Fixed base under a robot's spinning laser scanner, for its bearing, motor and power coil. In mm; heights from the floor, radii from the scanner's axis, angles anticlockwise from straight behind.

- Hang it from four bosses with feet at 59 and pilot holes for 2.9 screws, at radius 47 and 75°, 150°, 210° and 285°.
- Bearing 20 x 32 x 7, standing from 60 to 67, fixed by its bore.
- Coil 16 across, from 58.2 up, inside the bearing; its lead leaves downward.
- Motor 24.4 across, hanging below at radius 53 and 115°; its face at 57, pilot boss 6, two M2 holes 17 apart. Its 1.5 mm belt runs at 63.5 round a turntable of radius 29.8.
- The rotor turns at 300 rpm and carries an optical fork: slot from radius 21.4 to 24.2, lower end at 60. It needs 15 marks a turn, one of them telling straight ahead.
- Keep dust off the belt; let spilt water out.
- 60,000 a year.

Bearing, coil and marks have to share one axis, so one moulding carries them, and the motor too. PC-ABS stays stiff and true beside a warm motor.

The floor is 2 thick at 57, with ears for the four screws and for the motor. In the middle stands a hollow post. Outside, it carries the bearing's bore on a shoulder at 60, bonded with 0.06 play. Inside, it takes the coil, and a 12 mm hole below lets the lead out.

Fifteen teeth stand on the floor at radius 22.8. They are 1.4 thick, which leaves 0.6 on each side in the fork's slot, and 3 high, so they reach 2 into it. Fourteen are 4.6 wide; the one straight ahead is 2.2, and so marks the zero.

A wall of radius 34.5 rises to 69.5 round the turntable against dust. It is cut down over 110° toward the motor, where the belt passes. Two 3 mm holes drain the floor.

The model, in build123d:

```python
"""Lidar base."""

import math
from build123d import *

ADD = Mode.ADD
CUT = Mode.SUBTRACT
SIDES = (-1, 1)  # left, right


def sin(degrees):
    return math.sin(math.radians(degrees))


def cos(degrees):
    return math.cos(math.radians(degrees))


def polar(r, degrees, centre=(0, 0)):
    return centre[0] + r * cos(degrees), centre[1] + r * sin(degrees)


def both(*points):
    """Each point of the right side, and its twin on the left."""
    return [(x, side * y) for x, y in points for side in SIDES]


def about(middle, size):
    return middle - size / 2, middle + size / 2


WALL = 2
RIB = 1.4
DRAFT = 1
GLUE = 0.06
LAND = 2.8
COVE, ROOT = 1, 0.5  # radii of the inside corners between walls, and at the roots of ribs and bosses
CLEAR = 3.3
LIDAR_MOTOR = (24.4, 12.3, 2, 8, 6, 17, 2, 1.2)
GEAR_ROOM = (2, 13)  # the first is the thickness of the floor that the motor hangs from; the second isn't used here
LIDAR_SCREWS = [polar(47, a) for a in (75, 150, 210, 285)]
LIDAR_Z, LIDAR_R, LIDAR_WALL_Z, LIDAR_BEARING, LIDAR_BEARING_Z = 57, 34.5, 69.5, (20, 32, 7), 60
BEARING_CORNER, BELT_WAY = 0.3, 55  # radius on the bore's edges of a 6804 bearing; the wall is cut down so many degrees each side of the motor
LIDAR_CENTRES = 53
LIDAR_HEADING = 115
LIDAR_MOTOR_AT = polar(LIDAR_CENTRES, LIDAR_HEADING)
TABLE_Z = 69
INDEX_TEETH = 15
INDEX_R = 22.8
COIL_D = 16
INDEX_W, ZERO_W = 4.6, 2.2  # the one narrow tooth marks straight ahead


def drafted(sketch, height, draft=DRAFT, mode=ADD):
    """Extrudes a sketch; its walls lean in by the draft as they leave the sketch's plane."""
    solids = []
    for face in sketch.faces():
        normal = face.normal_at()
        solid = Solid.extrude(face, normal * height)
        walls = [f for f in solid.faces() if abs(f.normal_at().dot(normal)) < 0.5]
        solids.append(solid.draft(walls, Plane(face.center(), z_dir=normal * height), draft) if draft else solid)
    add(solids, mode=mode)


def block(x, y, z, draft=DRAFT, r=0, mode=ADD, on=Plane.XY):
    """A drafted block with the spans x and y at z[0], running to z[1]."""
    with BuildSketch(on.offset(z[0])) as plan:
        with Locations((sum(x) / 2, sum(y) / 2)):
            Rectangle(abs(x[1] - x[0]), abs(y[1] - y[0]))
        if r:
            fillet(plan.vertices(), r)
    drafted(plan.sketch, z[1] - z[0], draft, mode)


def prism(points, z, draft=DRAFT, r=0, inset=0, mode=ADD, on=Plane.XY):
    """A drafted polygon from z[0] to z[1]."""
    turn = sum(a[0] * b[1] - a[1] * b[0] for a, b in zip(points, points[1:] + points[:1]))
    with BuildSketch(on.offset(z[0])) as plan:
        Polygon(*(points if turn > 0 else points[::-1]), align=None)
        if inset:
            offset(amount=-inset, kind=Kind.INTERSECTION)
        if r:
            fillet(plan.vertices(), r)
    drafted(plan.sketch, z[1] - z[0], draft, mode)


def rounds(points, d, z, draft=DRAFT, mode=ADD, on=Plane.XY):
    """Drafted bosses, pins or holes, d across at z[0], running to z[1]."""
    with BuildSketch(on.offset(z[0])) as plan:
        with Locations(*points):
            Circle(d / 2)
    drafted(plan.sketch, z[1] - z[0], draft, mode)


def holes(points, d, z, on=Plane.XY):
    rounds(points, d, z, 0, CUT, on)


def side_view(profile):
    """Sketch in x and z. A point is (x, z), or (x, z, fillet)."""
    with BuildSketch(Plane.XZ) as section:
        Polygon(*[p[:2] for p in profile], align=None)
        for p in profile:
            if len(p) > 2:
                fillet(section.vertices().sort_by_distance((*p[:2], 0))[0], p[2])
    return section.sketch.face()


def turned(profile, mode=ADD, arc=(0, 360)):
    """Revolves a side view about z."""
    add(Solid.revolve(side_view(profile), arc[1] - arc[0], Axis.Z).rotate(Axis.Z, arc[0]), mode=mode)


def inside_corners(part):
    """The edges at which two faces meet in a sharp inside corner."""
    normals, corners = {}, ShapeList()
    for face in part.faces():
        for edge in face.edges():
            normal = face.normal_at(edge @ 0.5)
            if edge in normals and normal.cross(normals[edge]).dot(edge % 0.5) < -0.5:
                corners.append(edge)
            normals[edge] = normal
    return corners


def on_level(edges, z):
    return edges.filter_by(lambda edge: all(abs((edge @ k).Z - z) < 0.01 for k in (0, 0.5, 1)))


def motor_seat(motor):
    holes([(0, 0)], motor[4] + 0.1, (0, GEAR_ROOM[0]))
    holes(both((0, motor[5] / 2)), motor[6] + 0.3, (0, GEAR_ROOM[0]))


floor, bore = LIDAR_Z + WALL, (LIDAR_BEARING[0] - GLUE) / 2
with BuildPart() as base:
    turned([(LIDAR_R - WALL, floor), (LIDAR_R, floor), (LIDAR_R - 0.2, LIDAR_WALL_Z), (LIDAR_R - WALL + 0.2, LIDAR_WALL_Z)])
    prism([(0, 0), *(polar(2 * LIDAR_R, a) for a in about(LIDAR_HEADING, 2 * BELT_WAY))], (floor + 1.5, LIDAR_WALL_Z), -DRAFT, mode=CUT)  # way for the belt
    with BuildSketch(Plane.XY.offset(LIDAR_Z)) as plan:
        Circle(LIDAR_R)
        for (x, y), d in [(LIDAR_MOTOR_AT, LIDAR_MOTOR[0] + 2)] + [(p, 9) for p in LIDAR_SCREWS]:
            SlotCenterPoint((x * 0.75, y * 0.75), (x, y), d)
    extrude(plan.sketch, WALL)
    fillet(inside_corners(base.part).sort_by(SortBy.LENGTH)[-1], COVE)
    turned([(0, floor), (bore + 1.4, floor), (bore + 1.3, LIDAR_BEARING_Z), (bore, LIDAR_BEARING_Z, BEARING_CORNER), (bore, LIDAR_BEARING_Z + LAND), (bore - 0.06, LIDAR_BEARING_Z + 6), (bore - 0.4, LIDAR_BEARING_Z + 6.6), (0, LIDAR_BEARING_Z + 6.6)])
    fillet(on_level(inside_corners(base.part), floor).sort_by(SortBy.LENGTH)[-1], ROOT)
    rounds([(0, 0)], COIL_D + 0.05, (LIDAR_Z + 1.2, TABLE_Z), -DRAFT, CUT)
    rounds([(0, 0)], COIL_D - 4, (LIDAR_Z, floor), -DRAFT, CUT)
    for k in range(INDEX_TEETH):
        with Locations(Rot(0, 0, 180 + 360 / INDEX_TEETH * k)):
            block(about(INDEX_R, RIB), about(0, INDEX_W if k else ZERO_W), (floor, floor + 3), 0)
    holes(LIDAR_SCREWS, CLEAR, (LIDAR_Z, floor))
    holes([polar(28, a) for a in (0, 240)], 3, (LIDAR_Z, floor))  # drains
    with Locations(Pos(*LIDAR_MOTOR_AT, LIDAR_Z) * Rot(0, 0, LIDAR_HEADING)):
        motor_seat(LIDAR_MOTOR)

result = base.part
```
